A camera on a robot's mast tilts between two arms. A motor drives one side; this part is the pivot on the other.

- The fixed arm is 10 mm thick, with a 12 mm hole on the tilt axis. Two M3 threads lie on a 19 mm circle in its outer face.
- The camera's case has a 3 mm aluminium wall with a 12 mm hole. It begins 4 mm inside the arm, and the camera's works are close behind it.
- The case weighs 0.7 kg with its camera and turns from 90 degrees down to 30 degrees up.
- The camera's leads, a bundle 2.5 mm thick, must enter the case without being wound up or rubbed on an edge.
- Fitted last, from outside. No lubrication; rain.
- 60 a year.

The pivot carries about half of 7 N and turns slowly, so strength hardly matters. Running dry against aluminium does. Acetal does that without a separate bush, and 60 a year are quickly turned from bar.

The pin is 11.92 mm thick, a running fit in the two 12 mm holes. It is 17 mm long: 10 through the arm, 4 across the gap and 3 through the case's wall, where it ends flush and clear of the camera.

The leads go through the middle, because on the tilt axis they only twist and are never pulled. A 7 mm bore passes the 2.5 mm bundle and leaves a wall of about 2.5 mm.

Square ends would give the leads an edge to rub on, so both ends of the bore are rounded to 1 mm. The bore is also 4.5 mm wider than the bundle, and left open it would let rain reach the camera, so a rubber sleeve grommet is pressed into its outer end and filled with silicone round the leads. It is 5 mm deep, and its head, 10 to 12 mm across, covers the rounded 9 mm mouth and clears the screws' heads. It holds the leads there, so all their twist falls on the 14 mm of bore behind it. Let it set with the camera 30 degrees down, midway in its travel, and with 1 mm of slack in the leads: they then twist 60 degrees either way, which moves the outermost by 1.3 mm and asks only 0.06 mm more length.

A flange, 26 mm across and 2 mm thick, stops the pin at the arm's outer face. Two M3 screws hold it there, so the part slips in from outside once the camera is in place.

The part in OpenSCAD (millimetres):

```openscad
// Tilt trunnion.

$fn = 96;

CLEAR_3 = 3.4;  // ISO 273 medium
LEAD_IN = 0.5;
YOKE_ARM_T = 10;
TRUNNION_PCD = 19;
BORE_ROUND = 1;  // the radius at both ends of the bore, so that the leads don't rub on an edge

shaft_d = 11.92;
flange_d = 26;
flange_t = 2;
bore = 7;
start = -YOKE_ARM_T - 7;
eps = 0.01;

function arc(centre, r, from, to, steps = $fn / 4) =
    [for (k = [0 : steps])
        let (a = from + (to - from) * k / steps)
        centre + r * [cos(a), sin(a)]];

// The half section (radius, z), with a lead-in at both ends.
module half_section() {
    round_x = bore / 2 + BORE_ROUND;
    polygon(concat(
        arc([round_x, start + BORE_ROUND], BORE_ROUND, 180, 270),
        [
            [shaft_d / 2 - LEAD_IN, start],
            [shaft_d / 2, start + LEAD_IN],
            [shaft_d / 2, 0],
            [flange_d / 2, 0],
            [flange_d / 2, flange_t - LEAD_IN],
            [flange_d / 2 - LEAD_IN, flange_t]
        ],
        // the outer end takes a grommet, filled with silicone round the leads
        arc([round_x, flange_t - BORE_ROUND], BORE_ROUND, 90, 180)
    ));
}

difference() {
    rotate_extrude() half_section();

    for (a = [0, 180])
        rotate([0, 0, a])
            translate([TRUNNION_PCD / 2, 0, -eps])
                cylinder(d = CLEAR_3, h = flange_t + 2 * eps);
}
```
